Your part carries a 6 kV stud through a transformer's steel cover. Zero is its seat, which rests on a rubber gasket, 68 x 100 mm and 4 thick when squeezed.

- The cover is 8 thick with a 74 hole.
- Four claws on a 123 circle reach in to radius 42.5 and bear 18 above the seat. Their studs end 46 above it.
- The stud is 12 in diameter. An O-ring, 11 x 5, seals it at the top under a brass cap. The cap lands on a stiff washer round the O-ring, 24 x 42 and 1 thick, and its skirt, 51 inside, reaches 9 below the porcelain's top.
- Below, the stud has a soldered cross key, 25 wide, which must not turn when the M12 terminal nuts are tightened.

It must stand a 60 kV impulse and 25 kV for a minute, with at least 200 of surface path in rain. Outdoors above, hot oil below, filled under vacuum. Next unit 225 away; 1500 a year.

It is glazed porcelain, turned from an extruded blank. The body rises 175 above the seat and has two sheds of 136 diameter, with their lips turned down so that the underside stays dry. The lower one starts 69 up, well over the claws' studs. From claw to cap the surface path is over 230 mm.

The flange is 104 across and 18 thick, to suit gasket and claws, and the body beside it is 76, which leaves the claws 4.5 of room. A 70 spigot centres it in the cover's hole. The tail goes 70 down into the oil, to keep the live key away from the steel.

The bore is 14, so a fired part still takes the stud. At the top a 45° cone drives the O-ring onto the stud, and the flat round it carries the washer that stops the cap. A slot across the tail's end, 27 wide and 9 deep, holds the key. A 6 mm side hole lets oil fill the bore. Slot and hole are cut while the clay is green.

CAD program (CadQuery, mm):

```python
"""HV insulator. The cone in its top centres the stud and drives the O-ring onto it; the slot in its tail takes the stud's key"""

import cadquery as cq

GLAND_CONE = 5
KEY_SLOT_DEPTH, KEY_SLOT_PLAY = 9, 2  # the slot in the tail that keeps the stud from turning
HV_HOLE = 74
HV_BODY_H = 175
HV_BODY_R = 38
HV_FLANGE_H = 18
HV_FLANGE_R = 52
HV_NECK_R = 24
SHED_R, SHEDS, SHED_DRIP, SHED_RIM, SHED_RISES = 68, (71, 129), 2, 10, (20, 26)
HV_TAIL = 70
HV_TAIL_R = 30
HV_SPIGOT_L = 20
HV_BORE_R = 7
STUD_KEY_W = 25
OIL_HOLE_D, OIL_HOLE_Z = 6, -45


def outline(points):
    """A closed sketch through (u, v) points; a third number rounds that corner."""
    corners = [point[:2] for point in points]
    sketch = cq.Sketch().polygon([*corners, corners[0]])
    for u, v, radius in (point for point in points if len(point) == 3):
        sketch = sketch.vertices(cq.selectors.NearestToPointSelector((u, v, 0))).fillet(radius).reset()
    return sketch


def key_slot(key, reach):
    """The room of a slot along x under z = 0, for a key of that width."""
    return (
        cq.Workplane("XY")
        .box(2 * (reach + 1), key + KEY_SLOT_PLAY, KEY_SLOT_DEPTH)
        .edges("|X and >Z")
        .fillet(KEY_SLOT_PLAY / 2)
        .translate((0, 0, -KEY_SLOT_DEPTH / 2))
    )


def hv_porcelain():
    """Bushing 24/250; z = 0 is the seat of its flange."""
    spigot = HV_HOLE / 2 - 2
    points = [(HV_BORE_R, -HV_TAIL), (HV_TAIL_R, -HV_TAIL, 5), (spigot, -HV_SPIGOT_L), (spigot, 0),
              (HV_FLANGE_R, 0, 2), (HV_FLANGE_R, HV_FLANGE_H, 2), (HV_BODY_R, HV_FLANGE_H, 3)]
    for z, rise, (neck, blend) in zip(SHEDS, SHED_RISES, ((HV_BODY_R, 6), (HV_NECK_R, 5))):
        points += [(HV_BODY_R, z, 5), (SHED_R, z - SHED_DRIP, 4), (SHED_R - 2, z + SHED_RIM, 6), (neck, z + rise, blend)]
    seal_seat = [(HV_BORE_R + GLAND_CONE, HV_BODY_H), (HV_BORE_R, HV_BODY_H - GLAND_CONE)]
    profile = outline([*points, (HV_NECK_R, HV_BODY_H, 3), *seal_seat])
    return cq.Workplane("XZ").placeSketch(profile).revolve(360, (0, 0, 0), (0, 1, 0))


# it lets oil into the bore
oil_hole = cq.Workplane("YZ", origin=(0, 0, OIL_HOLE_Z)).circle(OIL_HOLE_D / 2).extrude(HV_BODY_R)

result = (
    hv_porcelain()
    .cut(key_slot(STUD_KEY_W, HV_BODY_R).translate((0, 0, KEY_SLOT_DEPTH - HV_TAIL)))
    .cut(oil_hole)
)
```
